The cabin floor of a rescue submersible is laid in bays, each over a shallow water tank. Design the plate for one bay.

1. The floor rests on upright bearers, 15 mm thick and 600 mm apart. The aisle between their shoulders is 800 mm wide.
2. Every bearer has M8 threads in its top edge, 150 and 300 mm to each side of the middle. Two bays meet on one bearer and must not overlap.
3. The plate also closes the tank beneath: a stainless trough, 683 mm wide and 480 mm long over its walls, which hangs from it with 50 kg of sea water.
4. A person of 1 kN may stand anywhere.
5. Tank and floor come out together.
6. Six a year.

Floor and tank lid are one piece here: a 5 mm plate of 316, cut flat and welded round the trough's rim. At 760 × 536 mm it overhangs the tank by 38 mm at the sides and 28 mm at the ends, enough for the weld, and leaves 20 mm to each side of the aisle.

Between the tank's ends it spans 474 mm. If a strip 300 mm wide carries one person, the stress is 1,000 × 474 / 4 / (300 × 5² / 6) = 95 MPa.

The plate itself stops short of the bearers. Only four tabs, each 100 mm wide, reach over them. At one end they stand at ±150 mm, at the other at ±300 mm, so the tabs of two neighbouring bays lie side by side on the same bearer, 50 mm apart. One drawing therefore serves every bay, and each can be unscrewed alone. The holes are 9 mm, for M8.

The model, in CadQuery:

```python
"""Floor plate."""

from math import copysign
import cadquery as cq

SIDES = {1: "starboard", -1: "port"}
CLEAR = {3: 3.4, 6: 6.6, 8: 9, 10: 11, 12: 13.5, 16: 17.5, 20: 22, 24: 26}  # ISO 273 medium
AISLE = 400
BAY = 600
FLOOR_T = 5
FLOOR_TABS = (150, 300)


def floor_screws():
    return [(side * x, end * BAY / 2) for side in SIDES for x, end in zip(FLOOR_TABS, (1, -1))]


tabs = (
    cq.Workplane("XY")
    .pushPoints([(x, y - copysign(10, y)) for x, y in floor_screws()])
    .rect(100, 70)
    .extrude(FLOOR_T)
    .edges("|Z")
    .fillet(10)
)

floor = (
    cq.Workplane("XY")
    .rect(2 * AISLE - 40, BAY - 64)
    .extrude(FLOOR_T)
    .union(tabs)
    .faces(">Z")
    .workplane(origin=(0, 0, FLOOR_T))
    .pushPoints(floor_screws())
    .hole(CLEAR[8])
)

result = floor
```
